- Carries a distance sensor that looks ahead along the tubes' ledge while it rides on a sliding plate.
- Motion: 150 mm strokes at 250 mm/s, with a jolt at each end.
- Datum: the plate's top edge, its outer face, and the sensor's mounting plane, which is square to that face.
- Plate: 143 mm high, with two M5 threads 26 mm behind the mounting plane, 47 and 112 mm below the top.
- Sensor: 110 g, 80 wide, 28 high and 25 mm deep, held by two M4 screws 64 mm apart that reach 5 mm past its back. Its centre is 50 mm out from the plate and 15 mm below the top.
- A slot with clamp screws runs along the plate 80 mm below the top. Keep it free from 45 mm behind the mounting plane onward.
- Nothing may hang below the plate: its lower edge skims tubes.
- 120 a year.

The sensor stands out sideways from a plate that stops hard, so its bracket has to be stiff rather than strong. One right-angled fold in 4.76 mm S235 gives a foot on the plate and a wing behind the sensor, and the M4 screws thread straight into the wing.

The wing is 90 mm wide at the top, just enough for the sensor, and tapers to 24 mm at the bottom. That makes it deepest at the fold, where the jolt bends it, and takes away the corner that carries nothing. Wing and foot end 142 mm below the plate's top, 1 mm above its lower edge. Level with that edge they would leave nothing for play: M5 screws in 5.5 mm holes let the bracket sink 0.25 mm, and a tube could catch on it.

The foot is 38 mm long. It takes the two M5 screws, 65 mm apart, and leaves the clamp screws their part of the slot. Outline and holes are laser-cut; one bend and tapping the two M4 holes finish it.

The part in build123d (millimetres):

```python
"""Top sensor bracket.

X runs back from the sensor's mounting plane, Y out from the plate's outer face, Z down from the plate's top edge.
In TOP_EYE, a runs back along the plate, here called the separator, and b runs up it.
"""

import math
from collections import defaultdict, namedtuple
from build123d import *

T3, T5, T6, T10, T13, T16 = 3.04, 4.76, 6.35, 9.53, 12.7, 15.88  # plate in inch gauges
BEND_R = {T3: 4, T5: 6, T6: 8}
COARSE = {4: 0.7, 5: 0.8, 6: 1, 8: 1.25, 10: 1.5, 12: 1.75, 16: 2, 24: 3}
CLEAR = {4: 4.5, 5: 5.5, 6: 6.6, 8: 9, 10: 11, 12: 13.5}  # ISO 273, medium
DRILL_POINT = 0.3  # height of a drill's point over its diameter
LEAN, ARM_LEAN = 25, 20
FOOT_SPAN = 850


def polar(centre, radius, angle):
    return centre[0] + radius * math.cos(math.radians(angle)), centre[1] + radius * math.sin(math.radians(angle))


def ab(y, z):
    """An upright point, on the column."""
    return polar(polar((0, 0), y, LEAN), z, 90 + LEAN)


def row(first, last, count):
    return [first + (last - first) * k / (count - 1) for k in range(count)]


def grid(centre, across, along):
    return [(centre[0] + i * across / 2, centre[1] + j * along / 2) for i in (-1, 1) for j in (-1, 1)]


def pair(centre, apart, angle):
    return [polar(centre, side * apart / 2, angle) for side in (-1, 1)]


ARM_GAP = 63.5
BEAM_TOP = 190
ARM_ROOT_Y = 105
FLANGE_BOLTS = grid((0, 0), 132, 60)


def on_arm(along, out):
    return polar(polar((ARM_ROOT_Y, BEAM_TOP), along, 90 + ARM_LEAN), out, 180 + ARM_LEAN)


PAD_BOLTS = grid((0, 0), 132, 52)
COLUMN_HALF, SIDE_T = 38, T13
COLUMN_GAP = 2 * (COLUMN_HALF - SIDE_T)
FRONT = 322
RISER = 474
STEP = 925
HEAD_TOP = 1198
WINCH = (589, 500)
ELEVATOR = (550, 721)
TRANSFER = (1196, 1077)
STOP_BRACKET = [(447, 358), (398, 358), (398, 305)]
BUFFER_A = 428
SLING_X = -128
ROLLER_L = 89
ROLLER_SEAT = COLUMN_HALF - SLING_X - ROLLER_L / 2
END_PLAY = 0.5
AXLE_L = ROLLER_SEAT + ROLLER_L + END_PLAY
CORE_D = 84
CORE_L = 85
SPIGOT_D = 60
SPIGOT_L = 2.5
REEL_DRUM = [(SPIGOT_D, SPIGOT_L), (CORE_D, SPIGOT_L + CORE_L), (SPIGOT_D, 2 * SPIGOT_L + CORE_L)]
DRUM_L = REEL_DRUM[-1][1]
CORE_FLAT = 27
CLAMP_SCREWS = pair((0, 0), 50, 0)
Shafting = namedtuple("Shafting", "d span_d outside engage gap pin key_w key_h key_t")  # keys to DIN 6885
HEAVY = Shafting(40, 38.1, 58, 32, 34, 12, 12, 8, 5)  # spans are inch bar
LIGHT = Shafting(25, 23.81, 42, 24, 26, 8, 8, 7, 4)  # the gap lets a span back out of its sleeve between standing stations
Shell = namedtuple("Shell", "outside screws seat")  # half of a split coupling: its screws' distance from the axis, and their heads' from the split
SHELLS, SHELL_SLIT, SHELL_SCREWS = {HEAVY: Shell(64, 24.5, 12), LIGHT: Shell(46, 17.5, 7)}, 1, 4
Unit = namedtuple("Unit", "bore ring width bolts bolt ear flange height reach")  # oval flange units to ISO 3228
UNIT_40 = Unit(40, 53, 100, 144, 12, 16, 14, 34, 44)
UNIT_25 = Unit(25, 37, 68, 99, 10, 14, 12, 26, 36)
BAR_T = 20.637
BLOCK_BOLTS = 76
CHAIN_P = 12.7
TEETH = 18
PITCH_R = CHAIN_P / 2 / math.sin(math.pi / TEETH)
LIFT_LINKS, TRANSFER_LINKS = 33, 52  # pitches between the wheels
LIFT_IDLER = polar(ELEVATOR, LIFT_LINKS * CHAIN_P, 90)
TRANSFER_IDLER = polar(TRANSFER, TRANSFER_LINKS * CHAIN_P, 180)
TAKEUP_SLOT_X = 62
TAKEUP_SLOTS = 26
JACK_H = 13
DOG_REACH = 38
DOG_SCREWS = 44
DOG_W = 64
LINK_LUG = 13.9
LIFT_DOG = (ELEVATOR[0] - PITCH_R, ELEVATOR[1] + 26.5 * CHAIN_P)
TRANSFER_DOG = (TRANSFER_IDLER[0] + 1.5 * CHAIN_P, TRANSFER[1] + PITCH_R)
RAIL_PITCH = 60
RUNNER_H = 30
SEAT_DEPTH = 1.6
RAIL_X = COLUMN_HALF - SEAT_DEPTH
SLIDE_X = RAIL_X + RUNNER_H
Rail = namedtuple("Rail", "start angle length runners")  # runners: how far along the blocks stand
LIFT_RAIL = Rail((385, 376), 90, 536, (299, 449))
TRANSFER_RAIL = Rail((RISER, 1150), 0, 730, (42, 120))
SEPARATOR_RAIL = Rail((670, 1150), 0, 400, (200, 350))
LIFT_DOWN, LIFT_UP, TRANSFER_TRAVEL, STROKE = 254, 35, 565, 150
LIFT_UNDER = 4
LIFTER_TOP = STEP + LIFT_DOWN - LIFT_UNDER
STOP_TIP = 1303
SEPARATOR_X = 104
SEPARATOR_FRONT = 495
SEPARATOR_LOW = 1044
SEPARATOR_TOP = 1187
SLOT_B = 1107
GROOVE_DEPTH = 3
YOKE_A = 748
YOKE_W = 47.625
YOKE_D = 38.1
YOKE_TOE = 16
YOKE_X = SEPARATOR_X + GROOVE_DEPTH - YOKE_W / 2
YOKE_SCREWS = pair((YOKE_A + YOKE_D / 2, SLOT_B), 18, 0)
RAM_B = 1067
RAM_H = 36
RAM_NOSE = 30
ROD_THREAD = 24
RAM_L = 105 + STROKE
FLOAT_L = 38
FLOAT_THREAD = 14
RAM_A = YOKE_A + YOKE_TOE + FLOAT_L + ROD_THREAD - FLOAT_THREAD + RAM_NOSE
RAM_FEET = grid((RAM_L / 2, 0), RAM_L + 56, 36)
STRIP_T = 8
STRIP_END = 28
SHORT_STRIP, RISER_STRIP, HEAD_STRIP, LIFTER_STRIP, STOP_STRIP = (143, 2), (272, 3), (615, 4), (325, 3), (100, 2)
Lining = namedtuple("Lining", "piece strip start angle")  # the strip runs from start at that angle, its face to the left
STEP_LININGS = [Lining("Short strip", SHORT_STRIP, (FRONT, STEP + STRIP_T - SHORT_STRIP[0]), 90), Lining("Short strip", SHORT_STRIP, (FRONT + 0.5, STEP), 0)]
HEAD_LININGS = [Lining("Riser strip", RISER_STRIP, (RISER, HEAD_TOP + STRIP_T - RISER_STRIP[0]), 90), Lining("Head strip", HEAD_STRIP, (RISER + 0.5, HEAD_TOP), 0)]
LIFTER_LININGS = [Lining("Lifter strip", LIFTER_STRIP, (FRONT, LIFTER_TOP + STRIP_T - LIFTER_STRIP[0]), 90), Lining("Short strip", SHORT_STRIP, (FRONT + 0.5, LIFTER_TOP), 0)]
STOP_LININGS = [Lining("Stop strip", STOP_STRIP, (RISER, STOP_TIP - STOP_STRIP[0]), 90)]
SEPARATOR_LININGS = [Lining("Short strip", SHORT_STRIP, (SEPARATOR_FRONT, SEPARATOR_LOW), 90)]
SENSOR_X = SEPARATOR_X + T10
STANDOFF_L = 75
Eye = namedtuple("Eye", "x a reach outline centre size screws")  # outline and centre: (out from x, b)
TOP_EYE = Eye(SENSOR_X, 586, 90, [(0, SEPARATOR_LOW + 1), (24, SEPARATOR_LOW + 1), (90, 1158), (90, 1186), (0, 1186)], (50, 1172), (80, 28), [(612, 1075), (612, 1140)])  # it ends 1 over the separator's lower edge, for the play of its screws
STEP_EYE = Eye(COLUMN_HALF + STANDOFF_L, 504, 72, [(0, 964), (16, 964), (72, 1018), (50, 1018), (50, 1040), (0, 1040)], (31, 1029), (38, 22), [(531, 974), (531, 1002)])  # on the column, behind the riser
EYE_FOOT = 38
LIFT_PROBE, TRANSFER_PROBE = (426, 405), (490, 1155)
MINI_SCREWS = pair((3, 0), 20, 90)
BEAM, EARLY = 13, 15  # the beams run this high over the strips; the travel switches trip this far before the end
STEP_BEAM, HEAD_BEAM = (488, STEP + STRIP_T + BEAM), (1138, HEAD_TOP + STRIP_T + BEAM)
LIFT_END, TRANSFER_END = (509, LIFT_DOG[1] + DOG_W / 2 + LIFT_UP - EARLY), (TRANSFER_DOG[0] + DOG_W / 2 + TRANSFER_TRAVEL - EARLY, TRANSFER_DOG[1])
HOME_BRACKET = [(0, 968), (0, 1022), (-62, 1022), (-62, 1172)]  # (x from the column's side, b)
HOME_OUTLINE = [(580, 968), (615, 968), (615, 1050), (506, 1172), (475, 1172), (475, 1140), (580, 1040)]
HOME_SCREWS = [(597, 978), (597, 1000)]
LIMIT_FOOT = [(898, 162), (898, 270)]
JUNCTION = (525, 972)
VALVE = (700, 985)
CONNECTOR = (712, 650)
JUNCTION_EARS, VALVE_EARS, CONNECTOR_EARS = [(47, 28), (-28, -47)], [(-57, -12), (57, -12)], [(-65, 32), (65, 32)]
TRUNK_A = 368
SADDLES_B = (520, 690)
SADDLE_EAR = 22
STOP_BOX_AT = 930
STOP_BOX_EARS = [(-17, -40), (17, 40)]
X, Y, Z = Vector(1, 0, 0), Vector(0, 1, 0), Vector(0, 0, 1)
BASE = (Align.CENTER, Align.CENTER, Align.MIN)
CUT = Mode.SUBTRACT
Tap = namedtuple("Tap", "at along d depth blind pitch")


def tap(at, along, d, depth, blind=False, pitch=None):
    return Tap(Vector(at), along, d, depth, blind, pitch or COARSE[d])


def through(points, d, t, pitch=None):
    """Tapped holes through a plate of thickness t."""
    return [tap((*p, t), -Z, d, t, pitch=pitch) for p in points]


def rail_holes(rail):
    count = int((rail.length - 40) // RAIL_PITCH) + 1
    end = (rail.length - (count - 1) * RAIL_PITCH) / 2
    return row(end, rail.length - end, count)


def rail_points(rail):
    return [polar(rail.start, along, rail.angle) for along in rail_holes(rail)]


def strip_holes(strip):
    return row(STRIP_END, strip[0] - STRIP_END, strip[1])


def lining_taps(linings, z, wall=None):
    """M5 holes under wear strips: through a web of that wall, or blind in a plate's edge."""
    return [tap((*polar(one.start, along, one.angle), z), Vector(polar((0, 0), 1, one.angle - 90)), 5, wall or 11, not wall) for one in linings for along in strip_holes(one.strip)]


def takeup_points(idler, angle):
    return pair(polar(idler, -TAKEUP_SLOT_X, angle), TAKEUP_SLOTS, angle + 90)


def dog_points(pins, angle):
    return pair(polar(pins, -DOG_REACH, angle), DOG_SCREWS, angle + 90)


def mini_points(centre, angle):
    return [polar(polar(centre, u, angle), v, angle + 90) for u, v in MINI_SCREWS]


def coupling_length(line):
    return 2 * line.engage + line.gap


def shell_screws(line):
    return [(k + 0.5) * coupling_length(line) / SHELL_SCREWS for k in range(SHELL_SCREWS)]


WINCH_BOLTS = pair(WINCH, UNIT_40.bolts, 90 + LEAN)
BOX_EARS = [(c[0] + u, c[1] - v) for c, ears in ((JUNCTION, JUNCTION_EARS), (VALVE, VALVE_EARS), (CONNECTOR, CONNECTOR_EARS)) for u, v in ears]
TAPS = {
    "Arm sole": through([(0, 0)], 24, T16),
    "Arm web": [tap((*on_arm(STOP_BOX_AT + v, 0), ARM_GAP / 2 + u), Vector(polar((0, 0), 1, 180 + ARM_LEAN)), 5, T5) for u, v in STOP_BOX_EARS],
    "Column sole": through([(0, FOOT_SPAN)], 24, T16),
    "Column flange": through(FLANGE_BOLTS, 12, T16),
    "Lifter side": [
        *through(WINCH_BOLTS, 12, SIDE_T),
        *through([LIFT_PROBE], 12, SIDE_T, pitch=1),
        *through([*pair(TRANSFER, UNIT_25.bolts, 90), *(ab(*p) for p in LIMIT_FOOT)], 10, SIDE_T),
        *through(pair(ELEVATOR, BLOCK_BOLTS, 90) + takeup_points(LIFT_IDLER, 90), 8, SIDE_T),
        *through([(RAM_A + u, RAM_B + v) for u, v in RAM_FEET], 8, SIDE_T),
        *through(rail_points(LIFT_RAIL) + rail_points(SEPARATOR_RAIL) + STEP_EYE.screws, 5, SIDE_T),
        *through([p for centre in (STEP_BEAM, HEAD_BEAM, LIFT_END) for p in mini_points(centre, 0)], 4, SIDE_T),
    ],
    "Reel side": [
        *through(WINCH_BOLTS, 12, SIDE_T),
        *through(pair(ELEVATOR, UNIT_25.bolts, 90), 10, SIDE_T),
        *through(pair(TRANSFER, BLOCK_BOLTS, 90 + LEAN) + takeup_points(TRANSFER_IDLER, 180), 8, SIDE_T),
        *through(rail_points(TRANSFER_RAIL) + HOME_SCREWS + BOX_EARS + [(TRUNK_A - SADDLE_EAR, b) for b in SADDLES_B], 5, SIDE_T),
        *through(mini_points(TRANSFER_END, -90), 4, SIDE_T),
    ],
    "Step web": lining_taps(STEP_LININGS, COLUMN_GAP / 2, T5),
    "Head web": lining_taps(HEAD_LININGS, COLUMN_GAP / 2, T5),
    "Stop bracket": [tap((BUFFER_A, STOP_BRACKET[0][1], SLIDE_X - COLUMN_HALF + T13 / 2), -Y, 6, T6)],
    "Jack lug": through([(0, JACK_H)], 8, T10),
    "Buffer lug": through([(0, JACK_H)], 6, T13),
    "Drive dog": through([(-LINK_LUG, 0)], 4, T6),
    "Roller axle": [tap((0, 0, AXLE_L), -Z, 10, 19, True)],
    "Reel drum": [tap((CORE_D / 2, 0, DRUM_L / 2), -X, 6, (CORE_D - HEAVY.d) / 2), *(tap((0, CORE_FLAT, DRUM_L / 2 + z), -Y, 6, CORE_FLAT - HEAVY.d / 2 + 1) for z, _ in CLAMP_SCREWS)],
    **{name: [tap((SHELL_SLIT / 2, -SHELLS[line].screws, z), X, 6, SHELLS[line].screws + 1) for z in shell_screws(line)] for name, line in (("Large shell", HEAVY), ("Small shell", LIGHT))},
    "Take-up block": through([(0, 0)], 16, BAR_T),
    "Lifter plate": lining_taps(LIFTER_LININGS, T13 / 2) + through(dog_points(LIFT_DOG, 0), 8, T13),
    "Transfer carriage": lining_taps(STOP_LININGS, T13 / 2) + through(dog_points(TRANSFER_DOG, -90), 8, T13),
    "Separator plate": lining_taps(SEPARATOR_LININGS, T10 / 2) + through(TOP_EYE.screws, 5, T10),
    "Separator yoke": [
        tap((COLUMN_HALF + RAM_H - YOKE_X, -YOKE_D / 2, RAM_B - SEPARATOR_LOW), Y, 12, YOKE_TOE, pitch=1.25),
        *(tap((YOKE_W / 2, a - YOKE_A - YOKE_D / 2, b - SEPARATOR_LOW), -X, 8, 20, True) for a, b in YOKE_SCREWS),
    ],
    "Home bracket": [tap((HOME_BRACKET[-1][0], TRANSFER_PROBE[1], HOME_OUTLINE[1][0] - TRANSFER_PROBE[0]), -X, 12, T6, pitch=1)],
    "Tie pad": through(PAD_BOLTS, 10, T13),
    "Stand pad": through([(0, 0)], 16, T13),
    **{name: [tap((0, out, SEPARATOR_TOP - b), X, 4, T5) for out, b in pair(eye.centre, eye.size[0] - 16, 0)] for name, eye in (("Top sensor bracket", TOP_EYE), ("Step sensor bracket", STEP_EYE))},
}


def outline(points, radius=0, radii=None):
    """A polygon with rounded corners; radii gives single corners a radius of their own."""
    turn = sum(p[0] * q[1] - q[0] * p[1] for p, q in zip(points, [*points[1:], points[0]]))
    with BuildSketch() as sketch:
        Polygon(*(points if turn > 0 else points[::-1]), align=None)
        for k, point in enumerate(points):
            if r := (radii or {}).get(k, radius):
                fillet(sketch.vertices().sort_by_distance((*point, 0))[0], r)
    return sketch.sketch


def bent(line, t):
    """The section of sheet that is bent along a line; the metal lies to the line's left."""
    ways = [(Vector(q) - Vector(p)).normalized() for p, q in zip(line, line[1:])]
    far, radii = [], {}
    for k, point in enumerate(line):
        before, after = ways[max(k - 1, 0)], ways[min(k, len(ways) - 1)]
        far.append(tuple(Vector(point) + Z.cross(before + after) * t / (1 + before.dot(after)))[:2])
        if 0 < k < len(ways):
            left = before.cross(after).Z > 0
            radii[k], radii[2 * len(line) - 1 - k] = BEND_R[t] + t * left, BEND_R[t] + t * (not left)
    return outline([*line, *far[::-1]], radii=radii)


def at(origin, z=Z, x=None):
    """A place whose own Z and X point as given."""
    return Location(Plane(origin, x_dir=x, z_dir=z))


def boss(d, z0, z1, points=((0, 0),), mode=Mode.ADD, place=Location()):
    with Locations(*(place * Pos(*p, z0) for p in points)):
        Cylinder(d / 2, z1 - z0, align=BASE, mode=mode)


def tapped(piece):
    """Cuts a piece's tapped holes; a blind one runs on as its core hole, with the drill's point."""
    kinds = defaultdict(list)
    for one in TAPS[piece]:
        kinds[one[2:]].append(at(one.at, one.along))
    for (d, depth, blind, pitch), mouths in kinds.items():
        with Locations(*mouths):
            Cylinder(d / 2, depth, align=BASE, mode=CUT)
            if blind:
                Cylinder((d - pitch) / 2, depth + 3 * pitch, align=BASE, mode=CUT)
                with Locations((0, 0, depth + 3 * pitch)):
                    Cone((d - pitch) / 2, 0, DRILL_POINT * (d - pitch), align=BASE, mode=CUT)


def eye_section(eye):
    return [(0, eye.reach), (0, 0), (EYE_FOOT, 0)]


piece = "Top sensor bracket"
eye = TOP_EYE

with BuildPart() as bracket:
    extrude(bent(eye_section(eye), T5), SEPARATOR_TOP - eye.outline[0][1])
    extrude(Plane.YZ * outline([(out, SEPARATOR_TOP - b) for out, b in eye.outline]), EYE_FOOT, mode=Mode.INTERSECT)
    boss(CLEAR[5], -T5, 0, [(a - eye.a, SEPARATOR_TOP - b) for a, b in eye.screws], CUT, Plane.XZ.location)
    tapped(piece)

result = bracket.part
```
